Behind a mobile welding machine a 60 kg power source has to ride outside the hull. Design the plate that it stands on.

Datum: hull centreline (x to the right), distance back from the hull's rear wall, and the plate's top.

- Power source: four M8 feet at x = -116 and 277, 251 and 543 back.
- Carried by two 60 mm square tubes at x = -30 and 190, which run back to 535 and are welded underneath.
- A post of 60 diameter passes through at x = -232, 430 back. It carries 250 N of cable, hung 115 to its left, and an 8 mm plate ties its foot to the underside of the nearer tube.
- A sheet upright is welded on top at x = -290 to -186, 470 to 557 back.
- Two rails of 30 mm square tube, 2 thick, are welded across the top at 285 and 509 back, from x = -170 to 450.
- A switch handle on the wall stands out 149 and must stay free.
- The crawler jolts over 60 mm bars. Dry hall, painted, 60 a year.

The two tubes do the carrying, so the plate only has to bridge to the feet, which stand 56 to 57 outside them. A quarter of 60 kg is 147 N; at 57 that makes 8.4 N m. Over 100 of a 4 mm plate it gives 8,400 / 267 mm³ = 31 MPa at the front feet. The rear feet stand 8 behind the tubes' ends, so only 42 of that 100 has a tube beside it: 8,400 / 112 mm³ = 75 MPa. S235 yields at 235, so the bare plate would bear jolts of three times the weight, and the rail beside each pair of feet, with 1,960 mm³, takes most of the load off it.

S235 is laser-cut with all its holes and folded once. The plate spans x = -320 to 462, which takes in post and upright on the left. It starts 185 back, 36 clear of the switch handle, and ends at 635.

The rear edge would be the softest, since the tubes stop 100 short of it. It is folded down by 34 below the plate, along all but the left 108. The post's hole is 60.4, so that the tube slips through and is welded in place. Its cable hangs 287 outside the nearer carrying tube and tips it with 72 N m. The plate and the tie at the post's foot, 66 apart, hold this with 1.1 kN each in their own planes, which hardly bends the plate.

The part in build123d (millimetres):

```python
"""Shelf, in the hull's coordinates: y runs forward, with the rear wall's outer face at -615, and z runs up from the ground, with the plate's top at 268."""

import math
from build123d import *

CLEAR = {3: 3.4, 4: 4.5, 5: 5.5, 6: 6.6, 8: 9, 10: 11, 12: 13.5, 16: 17.5, 20: 22}  # ISO 273 medium
SHELF_Z, SHELF_T, SHELF_XS, SHELF_YS, SHELF_LIP = 268, 4, (-320, 462), (-1250, -800), 34
POST_AT = (-232, -1045)
POST_D = 60
WELDER_AT = (-178, -1012)
WELDER_FEET = [(x, y) for x in (62, 455) for y in (-146, 146)]
HERE = Location()
XZ = Plane.XZ.location
CUT = Mode.SUBTRACT


def oblong(x0, x1, y0, y1, radius=0):
    return [(x0, y0, radius), (x1, y0, radius), (x1, y1, radius), (x0, y1, radius)]


def outline(corners):
    """A sketch through corners (x, y) or (x, y, radius)."""
    with BuildSketch(mode=Mode.PRIVATE) as sketch:
        Polygon(*[c[:2] for c in corners], align=None)
        for c in corners:
            if len(c) > 2 and c[2]:
                fillet(sketch.vertices().sort_by_distance((c[0], c[1], 0))[0], c[2])
    return sketch.sketch.faces()[0]


def prism(corners, z0, z1, at=HERE, mode=Mode.ADD, taper=0):
    """Extrudes an outline from z0 to z1 of the frame."""
    face = outline(corners)
    face = face if (face.normal_at().Z > 0) == (z1 > z0) else -face
    extrude(at * Pos(0, 0, z0) * face, amount=abs(z1 - z0), taper=taper, mode=mode)


def rod(diameter, z0, z1, at=HERE, spots=((0, 0),), mode=Mode.ADD):
    with Locations(*[at * Pos(x, y, (z0 + z1) / 2) for x, y in spots]):
        Cylinder(diameter / 2, abs(z1 - z0), mode=mode)


def holes(diameter, z0, z1, at=HERE, spots=((0, 0),)):
    rod(diameter, z0, z1, at, spots, CUT)


def fold(sheet, a, b, angle, thickness, radius):
    """Adds a bend along a to b of a sheet whose underside lies on that frame, with its metal left of the edge.
    A positive angle folds up. Returns the flange's frame: origin at a, x back along the edge's direction, y away from the bend."""
    length, heading = math.dist(a, b), math.degrees(math.atan2(b[1] - a[1], b[0] - a[0]))
    edge = sheet * Pos(*a) * Rot(0, 0, heading + 180)
    pivot = thickness + radius if angle > 0 else -radius
    strip = outline(oblong(-length, 0, 0, thickness))
    add(edge * Solid.revolve(XZ * strip, abs(angle), Axis((0, 0, pivot), (math.copysign(1, angle), 0, 0))))
    return edge * Pos(0, 0, pivot) * Rot(angle, 0, 0) * Pos(0, 0, -pivot)


def flange(sheet, a, b, angle, length, thickness, radius, spread=(0, 0)):
    """A bend and the flat beyond it, which widens by spread at the a and the b end. Returns the flat's frame."""
    flat, width = fold(sheet, a, b, angle, thickness, radius), math.dist(a, b)
    prism([(-width, 0), (0, 0), (spread[0], length), (-width - spread[1], length)], 0, thickness, flat)
    return flat


def welder_feet():
    return [(WELDER_AT[0] + x, WELDER_AT[1] + y) for x, y in WELDER_FEET]


(left, right), (rear, front), bend = SHELF_XS, SHELF_YS, 4
edge, lip = rear + SHELF_T + bend, left + 108
with BuildPart() as shelf:
    top = Pos(0, 0, SHELF_Z - SHELF_T)
    prism([(left, edge + 32, 8), (lip - 12, edge + 12), (lip, edge), (right, edge), (right, front, 8), (left, front, 8)], 0, SHELF_T, top)
    flange(top, (lip, edge), (right, edge), -90, SHELF_LIP - bend, SHELF_T, bend, (0, -22))
    holes(POST_D + 0.4, 0, SHELF_T, top, [POST_AT])
    holes(CLEAR[8], 0, SHELF_T, top, welder_feet())

result = shelf.part
```
